Grippers are changed on a robot's tool flange, and each must come back to the same centre. The flange has an 80 mm H7 recess, far deeper than we need. The gripper's 15 mm mounting plate has a seat 79.88 mm in diameter and 10 mm deep, and behind it a 70 mm hole that should not be narrowed. Both are aluminium. A 10 mm pin in the flange sets the angle; it stands 12 mm down and enters a hole in the plate.

Design the piece that stays in the plate and finds the flange. Six M10 screws clamp the joint and carry the load by friction, so this piece only locates; while the screws are loose, a knock may push it sideways with as much as the gripper's weight, about 47 kg. It is offered up from below by hand. 150 a year, for dry indoor use.

A plain ring, half in each part, does both jobs with one outside diameter. At 79.96 mm it presses into the plate's seat with 0.08 mm of interference and slides into the flange's recess with 0.04 mm of play.

It is 20 mm long: 10 mm fill the seat and 10 mm stand out, enough to guide before the screws start. But the pin stands out 12 mm and reaches the plate 2 mm before the ring reaches the recess, so as drawn the ring does not find the flange: 47 kg must be brought to the pin by eye. The ring must become 25 mm long. It then stands out 15 mm, for which the recess is deep enough, and enters 3 mm before the pin, whose hole is found by turning the gripper. Chamfers of 1 mm at both ends lead it in, and as the ring is symmetrical it cannot be fitted wrongly.

The bore is 70 mm, level with the plate's hole, which leaves a wall of 5 mm. A knock of 460 N sideways is nothing to that.

I take C45 rather than aluminium because the ring is what slides at each change, and steel galls in the flange less readily than aluminium would. It is turned from tube in two holdings and blackened, a finish that hardly alters the fit.

CAD program (FreeCAD, mm):

```python
"""Centring ring."""

import FreeCAD as App
import Part
from FreeCAD import Vector

FIT = 0.04
TOOL_BORE = 80
RING = (70, 20)


def turned(profile):
    """Revolves (radius, z) about the z axis."""
    points = [Vector(radius, 0, z) for radius, z in profile]
    face = Part.Face(Part.makePolygon(points + points[:1]))
    return face.revolve(Vector(0, 0, 0), Vector(0, 0, 1), 360)


outer, half = (TOOL_BORE - FIT) / 2, RING[1] / 2
result = turned([(RING[0] / 2, -half), (outer - 1, -half), (outer, 1 - half), (outer, half - 1), (outer - 1, half), (RING[0] / 2, half)])
Part.show(result)
```
